To shorten a sprinkler's throw, the user swings this part into the jet with a finger, and folds it back when it isn't wanted. It turns on a 6.3 mm journal that stands out from an upright cheek plate. From the cheek's outer face to the journal's 7.8 mm shoulder there is 1.6 mm, shared with a 12 mm wave washer that presses with 95 N when it has 0.8 mm.

The pivot's axis crosses the jet's axis 13.5 mm inward from the cheek's face. The cheek reaches 6.4 mm below the jet's axis, 7 mm above it and 11.5 mm ahead of the pivot, and runs back to the sprinkler's body. Folded back, the blade also lies beneath the barrel, which reaches 6 mm below the jet's axis, and the arm, which reaches 7.2 mm below it. The jet is 3.5 mm thick and pushes with 11 N at 6 bar; it must not move the part. It is always wet. Quantity: 100,000 a year.

The washer leaves 0.8 mm between itself and the shoulder, so the part is 0.8 mm sheet: stainless 304, cut and bent in a progressive die. A 6.4 mm hole fits the journal.

The blade is bent inward, 24 mm wide, and reaches 17 mm from the sheet. That takes it 2.7 mm past the jet's axis, so it covers the whole jet. It begins 18 mm from the pivot and so swings past the cheek's front corner, which is 13 mm away. It also stands 9.5 mm off the pivot's centre line, which lets it fold back beneath the cheek, the barrel and the arm. The free corners are rounded to 2 mm for the finger.

With the blade at 20 degrees to the jet, 11 N presses it with 3.8 N at 26 mm, about 100 N mm. Friction holds 0.15 × 95 × (3.6 + 4.6) = 117 N mm. The margin is small, and has to be tested wet.

The model, in OpenSCAD:

```openscad
// Flap, drawn folded back. The origin is on the pivot's axis, on the sheet's inner face, 0.8 mm out from the cheek's face; x points forward along the jet, y up and z outward.

$fn = 96;
eps = 0.01;

FLAP_T = 0.8;
FLAP_BEND = 1;
FLAP_HOLE = 6.4;
BLADE_FROM = -42;
BLADE_TO = -18;
BLADE_Y = -8.5;
BLADE_L = 17;
BLADE_CORNER = 2;

FLAP_OUTLINE = [
    [BLADE_TO, BLADE_Y],
    [BLADE_TO, -7.5, 0.5],
    [7.3, -7.5, 7],
    [7.3, 10.7, 7.3],
    [BLADE_FROM, -6.8, 1],
    [BLADE_FROM, BLADE_Y]
];

y = BLADE_Y - FLAP_BEND;

function xy(p) = [p[0], p[1]];
function unit(v) = v / norm(v);

// The arc of radius r that rounds corner b between its neighbours a and c.
function arc(a, b, c, r) =
    let (
        u = unit(a - b),
        v = unit(c - b),
        half = acos(u * v) / 2,
        centre = b + unit(u + v) * r / sin(half),
        start = b + u * r / tan(half) - centre,
        from = atan2(start[1], start[0]),
        sweep = -sign(cross(u, v)) * (180 - 2 * half),
        steps = ceil($fn * abs(sweep) / 360)
    )
    [for (i = [0 : steps]) centre + r * [cos(from + sweep * i / steps), sin(from + sweep * i / steps)]];

// An outline of corners [x, y] or [x, y, radius].
module outline(corners) {
    n = len(corners);
    polygon([
        for (i = [0 : n - 1])
            let (c = corners[i])
            each len(c) > 2
                ? arc(xy(corners[(i + n - 1) % n]), xy(c), xy(corners[(i + 1) % n]), c[2])
                : [c]
    ]);
}

module flap() {
    linear_extrude(FLAP_T)
        difference() {
            outline(FLAP_OUTLINE);
            circle(d = FLAP_HOLE);
        }
}

module blade() {
    intersection() {
        // bent section, along x
        translate([BLADE_FROM - eps, 0, 0])
            rotate([90, 0, 90])
                linear_extrude(BLADE_TO - BLADE_FROM + 2 * eps)
                    outline([
                        [BLADE_Y + 0.4, 0],
                        [BLADE_Y + 0.4, FLAP_T],
                        [y - FLAP_T, FLAP_T, FLAP_BEND + FLAP_T],
                        [y - FLAP_T, -BLADE_L - eps],
                        [y, -BLADE_L - eps],
                        [y, 0, FLAP_BEND]
                    ]);

        // front view, with the rounded lower corners
        rotate([90, 0, 0])
            linear_extrude(FLAP_T - y + eps)
                outline([
                    [BLADE_FROM, -BLADE_L, BLADE_CORNER],
                    [BLADE_TO, -BLADE_L, BLADE_CORNER],
                    [BLADE_TO, FLAP_T + eps],
                    [BLADE_FROM, FLAP_T + eps]
                ]);
    }
}

union() {
    flap();
    blade();
}
```
